One piece of a light-making finger ring holds a lever's arbor, a crown wheel's pin and a small motor. Measure from the pin's axis: u toward the wrist, v up, depth toward the finger from the motor's axis. The arbor's 1.97 mm journal is at u -7.35, its wheel in front of depth -1.4 (-0.9 beyond 2.25 mm out), its 4 mm clip at 0.75 to 1.15. The crown wheel, 16.2 mm across, fills depth 1.5 to 4.9 with its washer. The pin's 1.98 mm seat enters from behind. The motor can, 12 mm round with flats 10 mm apart, leans 9 degrees forward of v, its face 9.8 mm out. Two 1 mm wire hoops, 19 mm inside, stand at u -6.3 and 3.9, centred at v 4.1, depth 16.3. Loads: 10 N toward the finger, 24 mm from the pin, and 120 N mm tilting the arbor. Near skin; 20 a year.

Both gear meshes depend on this piece, so it is milled in one from half-hard C260 brass, which is lead-free and takes the hoops' solder. Both bores are reamed to 2 mm.

A 1.5 mm plate lies behind the crown. A post 3.6 mm wide and 2 mm thick rises past the crown's rim, at least 1.2 mm clear of it, and a 1.4 mm arm returns inside the rim to the arbor. A boss lengthens that bearing to 2.1 mm. Tilting puts 120/(3.6 x 1.4²/6) = 102 MPa in the arm.

The can's flat lies on a bed, with a shallow channel for glue. Cheeks 9 mm apart meet the can where it is 8.94 mm wide, and a stop locates its face. The neck below is 4.4 mm wide, less its broken edges: 10 x 16/1.62 = 99 MPa in a knock. Half-hard C260 yields above 250 MPa, and soft soldering leaves it so; annealed stock yields near 100 MPa and won't do.

Two round grooves in the back, up to 0.6 mm deep and 6 mm long, give each hoop a long solder seat.

The back's outer edges are broken by 0.2 mm all round: the nearest lies only 0.4 mm outside the hoops' bore, where skin can bulge against it, and a sharp one would cut in.

The model, in build123d:

```python
"""Carrier. x is u and y is v, from the pin's axis; z is 0 at the motor's axis and points away from the finger, so a depth is -z."""

from math import cos, radians, sin
from build123d import *

FINGER_SLOPE = 39  # the finger's first segment, and the line through both axles
MOTOR_ANGLE = 60
EDGE = 0.1  # lead-in on bores and ends
CENTRES = 7.35  # contact ratio 1.31; 1.2 with all play taken up, and 1.06 with 120 N mm tilting the arbor as well
CROWN_BACK = 4.5
BEARING_REAMER = 2  # the arbor's bearing and the pin's seat
WASHER_T = 0.4  # 0.3 eases a tight mesh and 0.5 closes a slack one; chosen with the motor in and the pin still dry
WIRE_D = 1
HOOP_BORE = 19  # ISO 8653 ring size 60
HOOP_US = (-6.3, 3.9)
FINGER_V = 4.1  # the finger's axis
SEAM_V = 3.6  # each hoop's ends meet here, in the middle of its groove in the carrier
SEAM_LAP = 3  # of each end in that groove
BOSS_D = 3.6  # round the arbor's bearing; the arm and its post are as wide
BOSS_FRONT = -1.4
ARM_FRONT = -0.7
ARM_BACK = 0.7
POST_U = -11.5
POST_R = 0.8
THROAT_U = -9.5  # clears the crown's rim and the clip
THROAT_D = 12
CHEEK_TOP = 4  # of the cheeks that centre the can, and of the stop for its face
CHEEK_GAP = 9
CHEEK_T = 0.8
CHEEK_SPAN = (14, 16.5)  # from the crown's axis
CHEEK_R = 0.4
STOP_T = 1
NECK_WIDTH = 4.4
NECK_R = 1.6
PLATE_T = 1.5
LOBE_U = 1.8  # the plate's corner beside the pin
SEAT_U = 5.1  # the plate's end, beyond the rear hoop
SEAT_VS = (2, SEAM_V + SEAM_LAP)
PLATE_R = 1
BACK_EDGE = 0.2  # off the back's outer edges, where skin can bulge against them
SEAT_D = 1.5  # the round grooves in which the hoops lie
SEAT_DEPTH = 0.6
CHANNEL = (3, 0.1)  # holds the epoxy; the can's flat lies on the bare bed each side of it
CHANNEL_START = 11  # from the crown's axis
MOTOR_FACE = 9.8  # from the crown's axis
CAN_D = 12
CAN_FLATS = 10
CAN_LENGTH = 14.2
HOOP_R = (HOOP_BORE + WIRE_D) / 2
PLATE_FRONT = CROWN_BACK + WASHER_T
CARRIER_BACK = PLATE_FRONT + PLATE_T
BED_DEPTH = CAN_FLATS / 2
BED_ANGLE = MOTOR_ANGLE + FINGER_SLOPE - 90  # of the motor's axis, from v
FINGER_DEPTH = CARRIER_BACK - SEAT_DEPTH + WIRE_D / 2 + HOOP_R


def on_bed(across, along):
    """A point of the carrier's plate, from across and along the motor's axis."""
    return tuple(Vector(across, along).rotate(Axis.Z, BED_ANGLE))[:2]


def rounded(corners):
    """An outline through corners of (x, y, radius)."""
    with BuildSketch() as outline:
        Polygon(*[corner[:2] for corner in corners], align=None)
        for x, y, radius in corners:
            fillet(outline.vertices().sort_by_distance((x, y, 0))[0], radius)
    return outline.sketch


def turned(steps, bore=0):
    """A stepped round piece; steps are (diameter, depth from, depth to)."""
    with BuildPart() as piece:
        for d, front, back in steps:
            with BuildSketch(Plane.XY.offset(-back)):
                Circle(d / 2)
                if bore:
                    Circle(bore / 2, mode=Mode.SUBTRACT)
            extrude(amount=back - front)
    return piece.part


def rims(piece, d, depth):
    return [e for e in piece.edges().filter_by(GeomType.CIRCLE) if abs(2 * e.radius - d) < 1e-6 and abs(e.arc_center.Z + depth) < 1e-6]


def plate_corners():
    """The carrier's outline in u and v, anticlockwise, with the radius of each corner."""
    low, high = SEAT_VS
    neck, ear = NECK_WIDTH / 2, CHEEK_GAP / 2 + CHEEK_T

    def side(way):
        root = (high - way * neck * sin(radians(BED_ANGLE))) / cos(radians(BED_ANGLE))
        return [(*on_bed(way * neck, along), NECK_R) for along in (root, CHEEK_SPAN[0])] + [(*on_bed(way * ear, along), CHEEK_R) for along in CHEEK_SPAN]
    return [(POST_U, -BOSS_D / 2, POST_R), (LOBE_U, -BOSS_D / 2, 2 * PLATE_R), (SEAT_U, low, PLATE_R), (SEAT_U, high, PLATE_R),
            *side(1), *side(-1)[::-1], (HOOP_US[0] - PLATE_R, high, PLATE_R), (POST_U, BOSS_D / 2 + POST_R, POST_R)]


outline = rounded(plate_corners())
with BuildSketch() as guides:
    with Locations(Rot(0, 0, BED_ANGLE) * Pos(0, MOTOR_FACE)):
        Rectangle(CAN_D, STOP_T, align=(Align.CENTER, Align.MAX))
    with Locations(*[Rot(0, 0, BED_ANGLE) * Pos(way * (CHEEK_GAP / 2 + CHEEK_T), sum(CHEEK_SPAN) / 2) for way in (1, -1)]):
        Rectangle(2 * CHEEK_T, CAN_FLATS / 2)
    add(outline, mode=Mode.INTERSECT)
with BuildSketch() as post:
    with Locations((POST_U, 0)):
        Rectangle(-CENTRES - POST_U, BOSS_D, align=(Align.MIN, Align.CENTER))
    fillet(post.vertices().group_by(Axis.X)[0], POST_R)
    with Locations((-CENTRES, 0)):
        Circle(BOSS_D / 2)
with BuildPart() as carrier:
    extrude(Pos(0, 0, -CARRIER_BACK) * outline, amount=PLATE_T)
    chamfer(carrier.edges().group_by(Axis.Z)[0], BACK_EDGE)
    with BuildSketch(Plane.XY.offset(-BED_DEPTH)):
        with Locations(Rot(0, 0, BED_ANGLE) * Pos(0, MOTOR_FACE)):
            Rectangle(CAN_D, CAN_LENGTH, align=(Align.CENTER, Align.MIN))
    extrude(amount=BED_DEPTH - PLATE_FRONT, mode=Mode.SUBTRACT)
    with BuildSketch(Plane.XY.offset(-BED_DEPTH)):
        with Locations(Rot(0, 0, BED_ANGLE + 90) * Pos(CHANNEL_START, 0)):
            SlotOverall(CAN_LENGTH, CHANNEL[0], align=(Align.MIN, Align.CENTER))
    extrude(amount=-CHANNEL[1], mode=Mode.SUBTRACT)
    extrude(Pos(0, 0, -BED_DEPTH) * guides.sketch, amount=BED_DEPTH - CHEEK_TOP)
    extrude(Pos(0, 0, -PLATE_FRONT) * post.sketch, amount=PLATE_FRONT - ARM_FRONT)
    with BuildSketch(Plane.XY.offset(-PLATE_FRONT)):
        with Locations((THROAT_U + THROAT_D / 2, 0)):
            Circle(THROAT_D / 2)
    extrude(amount=PLATE_FRONT - ARM_BACK, mode=Mode.SUBTRACT)
    add(Pos(-CENTRES, 0) * turned([(BOSS_D, BOSS_FRONT, ARM_FRONT)]))
    with Locations((-CENTRES, 0, -BOSS_FRONT)):
        Hole(BEARING_REAMER / 2, ARM_BACK - BOSS_FRONT)
    with Locations((0, 0, -PLATE_FRONT)):
        Hole(BEARING_REAMER / 2)
    chamfer(rims(carrier, BEARING_REAMER, BOSS_FRONT) + rims(carrier, BEARING_REAMER, CARRIER_BACK), EDGE)
    with Locations(*[Pos(u, FINGER_V, -FINGER_DEPTH) * Rot(0, 90, 0) for u in HOOP_US]):
        Torus(HOOP_R + (WIRE_D - SEAT_D) / 2, SEAT_D / 2, mode=Mode.SUBTRACT)

result = carrier.part
```
